- Keeps hands out of a belt drive from below. The belt runs between a guard wall and a removable hood, whose lower edge is about 150 mm above the ground.
- Datum: the corner where the wall's outer face meets the front face of the base's front tube. u runs away from the wall, v to the rear.
- Wall: 3 mm steel along v, up to v 1,560. Its lower edge is 150 mm above the ground, and this part is fixed to it.
- Hood, inner faces: u 158, v -38 and v 1,563; both corners have an inside radius of 45 mm. It is lifted straight up for service, while this part stays.
- In front, the hood also runs past the tube, to u -290, where it bends toward the tube's corner. The slit between the two must be closed as far as that bend.
- Load: its own weight, and dropped screws or tools.
- 120 a year.

The opening has the shape of an L: a long bay under the belt and a narrow slit in front of the tube. One sheet of 2 mm DC01, flat but for a small tab, closes both. The long leg needs no bends or holes, as it is welded to the wall's lower edge. The sheet weighs about 4 kg.

The short leg reaches 287 mm past the wall. With nothing to hold its tip, 10 N there bend it by 16 mm, and a hand can push the slit open. So the tip has a tab, 20 mm wide and folded 25 mm up along the tube, and an M6x12 button-head screw holds it to the tube's 6 mm wall. Then 10 N halfway to the screw bend the leg by 10 x 277³ / (48 x 210,000 x 23) = 0.9 mm, even if its end at the wall turns freely. The tab has a slot of 6.6 x 10 mm, as welding can shift the tip by a millimetre along the tube. The screw goes in from the front, before the hood is put on.

I ask the tube's designer for the thread: M6 through the tube's front wall, at u -277 and 164 mm above the ground.

The long leg is 155 x 1,595 mm, the short one 34.5 mm wide. Toward the hood's straight walls I leave 3 mm. The hood then slides up and down past the floor without catching, and a finger does not fit through. The outer corners have a radius of 42 mm, which keeps the same 3 mm at the hood's 45 mm corners.

The tube never moves against the floor, so 0.5 mm is enough there. At the tip, the screw draws the tab over this gap.

Fixing the sheet to the wall and not to the hood leaves the hood open below, so it can be lifted off over the pulleys.

CAD program (build123d, mm):

```python
"""Guard floor, as it lies in the machine: x = -335 - u, y = v - 540, and z is the height above the ground."""

import math
from build123d import *

X, Y, Z = Vector(1, 0, 0), Vector(0, 1, 0), Vector(0, 0, 1)
SHEET = 2
DRIVE_X, DRIVE_Y = (-332, 0), (-540, 980)
HOOD_X, HOOD_Y, HOOD_Z, HOOD_R = -495, (-580, 1025), (148, 745), 47
HOOD_FRONT_END = -45
GUARD_X = (DRIVE_X[0] - 3, DRIVE_X[0])
TAB, TAB_BEND, TAB_RELIEF = (20, 25), 5, 2  # width and height; what its bend takes of the sheet, and the slit beside it
TAB_SLOT, TAB_SCREW_RISE = (10, 6.6), 14  # for an M6 screw into the tube


def outline(points):
    """A face through (u, v) or (u, v, corner radius)."""
    corners = []
    for k, point in enumerate(points):
        here, before, after = (Vector(*p[:2]) for p in (point, points[k - 1], points[(k + 1) % len(points)]))
        if len(point) < 3 or not point[2]:
            corners.append((here, None, here))
            continue
        a, b = (before - here).normalized(), (after - here).normalized()
        half = math.acos(a.dot(b)) / 2
        reach = point[2] / math.tan(half)
        corners.append((here + a * reach, here + (a + b).normalized() * (point[2] / math.sin(half) - point[2]), here + b * reach))
    edges = []
    for (start, crown, end), following in zip(corners, corners[1:] + corners[:1]):
        if crown is not None:
            edges.append(Edge.make_three_point_arc(start, crown, end))
        if (following[0] - end).length > 1e-6:
            edges.append(Edge.make_line(end, following[0]))
    return Face(Wire(edges))


def prism(axis, sketches, span, mode=Mode.ADD):
    """Extrudes along an axis. Sketches lie in (y, z) for "X", (x, z) for "Y" and (x, y) for "Z"; a Plane serves as an axis too."""
    plane, way = (axis, axis.z_dir) if isinstance(axis, Plane) else {"X": (Plane.YZ, X), "Y": (Plane.XZ, Y), "Z": (Plane.XY, Z)}[axis]
    place = Location(way * span[0]) * plane.location
    sketches = sketches if isinstance(sketches, list) else [sketches]
    extrude([sketch.moved(place) for sketch in sketches], amount=span[1] - span[0], dir=way, mode=mode)


gap = SHEET + 3
x, front, rear, r = HOOD_X + gap, HOOD_Y[0] + gap, HOOD_Y[1] - gap, HOOD_R - gap
end, tube = HOOD_FRONT_END - 3, DRIVE_Y[0] - 0.5
low, root, side = HOOD_Z[0] + 2, tube - TAB_BEND, end - TAB[0]
screw_x, screw_z, half, slot_r = end - TAB[0] / 2, low + TAB_SCREW_RISE, TAB_SLOT[0] / 2, TAB_SLOT[1] / 2
with BuildPart() as part:
    prism("Z", outline([(x, front, r), (end, front), (end, root), (side - TAB_RELIEF, root), (side - TAB_RELIEF, tube), (GUARD_X[0], tube), (GUARD_X[0], rear), (x, rear, r)]), (low, low + SHEET))
    # The tab holds the short leg's tip to the tube.
    prism("X", outline([(root, low), (tube, low, 2 * SHEET), (tube, low + TAB[1]), (tube - SHEET, low + TAB[1]), (tube - SHEET, low + SHEET, SHEET), (root, low + SHEET)]), (side, end))
    prism("Y", outline([(screw_x - half, screw_z - slot_r, slot_r), (screw_x + half, screw_z - slot_r, slot_r), (screw_x + half, screw_z + slot_r, slot_r), (screw_x - half, screw_z + slot_r, slot_r)]), (root, tube), Mode.SUBTRACT)

result = part.part
```
